The driver sits low, between the frame's rails, on a cushion. Design the piece that carries it. Datum: the top front edge of the steel cross tube behind the seat, 38.1 mm square; distances run forward and down.

- The sitting surface lies 60 mm down.
- Two steel side plates stand 466 mm apart, inner faces, and carry the ends.
- 191 mm forward, at the sitting surface's level, a removable cover starts to rise forward at 15 degrees. It needs support underneath and an M5 through screw at each side, 221 mm from the middle and 35 mm up the slope.
- The front axle can rise to 95 mm down. When it rises level, its Panhard rod, which crosses about 160 mm forward, comes up to 78 mm down at the right side plate.

The driver weighs 1,800 N; allow twice that for jolts. Stones and dust come from below. Quantity: one a year.

One folded sheet can reach all the supports, so the pan is laser-cut and folded from 3.04 mm S235 and welded in. It is 466 mm wide, to meet both side plates.

At the rear a flange turns up 55 mm. It overlaps the cross tube's front face by 33 mm and ends 5 mm below its top, which leaves room for the weld. From there the flat runs forward to the foot of the slope. The front edge is a 50 mm lip at the cover's own 15 degrees, so the cover lies flat on it. Two 6 mm holes in the lip take the M5 screws.

The underside is 63 mm below the datum, 32 mm clear of the risen axle and 15 mm clear of its Panhard rod.

The rear flange and the sides are well held. The middle of the front edge is the weak place: only the shallow lip and the screwed cover stiffen it. Before use it gets a proof load of 3,600 N.

The part in build123d (millimetres):

```python
"""Seat pan. x runs rearward, y to the driver's right and z up; the brief's datum lies at x = 60.95, z = 755."""

import math
from collections import namedtuple
from build123d import *

T3 = 3.04
CLEAR = {3: 3.4, 4: 4.5, 5: 6, 6: 7, 8: 9, 10: 11, 12: 13, 16: 16.5, 20: 20.5}
Box_ = namedtuple("Box_", "w h wall r")
TRUSS_BOX = Box_(38.1, 38.1, 2.5, 4)
SIDES = (-1, 1)
UP, DOWN, FORE, AFT, LEFT, RIGHT = (Vector(v) for v in ((0, 0, 1), (0, 0, -1), (-1, 0, 0), (1, 0, 0), (0, -1, 0), (0, 1, 0)))
FLOOR_TUBE_X = (80, 375)
FLOOR_Z = 755
PAN_X, PAN_Y, PAN_Z, PAN_LIP, RAMP = -130, 233, 695, 50, 15  # the seat lies low between the rails, so that the driver's helmet stays under the vehicle's roll hoop
COVER_SCREW_Y = 221


def polar(r, degrees):
    return r * math.cos(math.radians(degrees)), r * math.sin(math.radians(degrees))


def outline(*corners):
    """A sketch through corners (x, y), or (x, y, radius) where they are rounded."""
    with BuildSketch() as sketch:
        Polygon(*[c[:2] for c in corners], align=None)
        for x, y, r in (c for c in corners if len(c) == 3):
            fillet(sketch.vertices().sort_by_distance((x, y))[0], r)
    return sketch.sketch


def folded(points, t, r=None):
    """The section of a folded sheet: one face runs through the points, the metal lies to their left, r is the inside radius."""
    r, points = r or t, [Vector(p) for p in points]
    lefts = [UP.cross(b - a).normalized() for a, b in zip(points, points[1:])]
    near, far = [], []
    for p, a, b in zip(points, lefts[:1] + lefts, lefts + lefts[-1:]):
        q, turn = p + (a + b) * (t / (1 + a.dot(b))), a.cross(b).Z
        radii = ((), ()) if abs(turn) < 1e-9 else ((r + t,), (r,)) if turn > 0 else ((r,), (r + t,))
        near.append((p.X, p.Y, *radii[0]))
        far.append((q.X, q.Y, *radii[1]))
    return outline(*near, *far[::-1])


def rod(a, b, d, mode=Mode.ADD):
    """A round boss from a to b."""
    a, b = Vector(a), Vector(b)
    add(Solid.make_cylinder(d / 2, (b - a).length, Plane(a, z_dir=b - a)), mode=mode)


def drill(d, places, along, depth):
    """Holes into the open part."""
    for at in places:
        rod(at, Vector(at) + Vector(along) * depth, d, Mode.SUBTRACT)


PAN_BACK = FLOOR_TUBE_X[0] - TRUSS_BOX.w / 2
SLOPE = Pos(PAN_X, 0, PAN_Z) * Rot(0, RAMP, 0)  # the pan's lip and the removable cover rise along its -x
LIP_SCREWS = [SLOPE * Pos(15 - PAN_LIP, s * COVER_SCREW_Y, 0) for s in SIDES]

back, (run, rise) = PAN_BACK - T3, polar(PAN_LIP, RAMP)
with BuildPart() as pan:
    section = folded([(back, FLOOR_Z - 5), (back, PAN_Z), (PAN_X, PAN_Z), (PAN_X - run, PAN_Z + rise)], T3)
    extrude(Plane.XZ * section, amount=PAN_Y, both=True)
    drill(CLEAR[5], [at.position for at in LIP_SCREWS], -Plane(SLOPE).z_dir, T3)

result = pan.part
```
